Under each of the four small motors of a toy quadcopter sits a piece that keeps the motor pressed up against its top stops, so that it doesn't rattle. We need 800,000 a year.

- The gap from the cup's floor to the motor's end cap is 2.15 mm.
- Datum is the motor axis, with x pointing out along the arm. Three hard stops, 1.95 mm high, stand on the floor: two begin 2.7 mm from the axis, at 60° to each side of +x; the third has its face at x −1.2.
- Two 0.8 mm leads leave the end cap and run toward −x over this piece, which should grip them.
- The stops, and not this piece, take the push when a propeller is pressed on.

The piece has to push gently over a gap that varies by a few tenths, so it is foam, die-cut from sheet in one stroke.

The sheet is 3 mm thick. In the 2.15 mm gap it is squeezed by 0.85 mm, or 28 %, so it still pushes if the motor sits a little high. It is also soft enough to close round the two leads and hold them.

The outline is a 5.3 mm disc, which leaves 0.05 mm to the two outer stops. A flat at x −1.2 lies against the third stop and keeps the disc from turning. The stops stay uncovered, so the hard push of fitting a propeller goes past the foam.

The model, in CadQuery:

```python
"""Motor cushion."""

import cadquery as cq

CUSHION_D, CUSHION_T, CUSHION_FLAT = 5.3, 3, -1.2  # the motor squeezes it to 2.15

cushion = (
    cq.Workplane("XY")
    .circle(CUSHION_D / 2)
    .extrude(CUSHION_T)
    .cut(  # the flat lies against the inner stop
        cq.Workplane("XY")
        .center(CUSHION_FLAT - CUSHION_D / 2, 0)
        .rect(CUSHION_D, CUSHION_D)
        .extrude(CUSHION_T)
    )
)

result = cushion
```
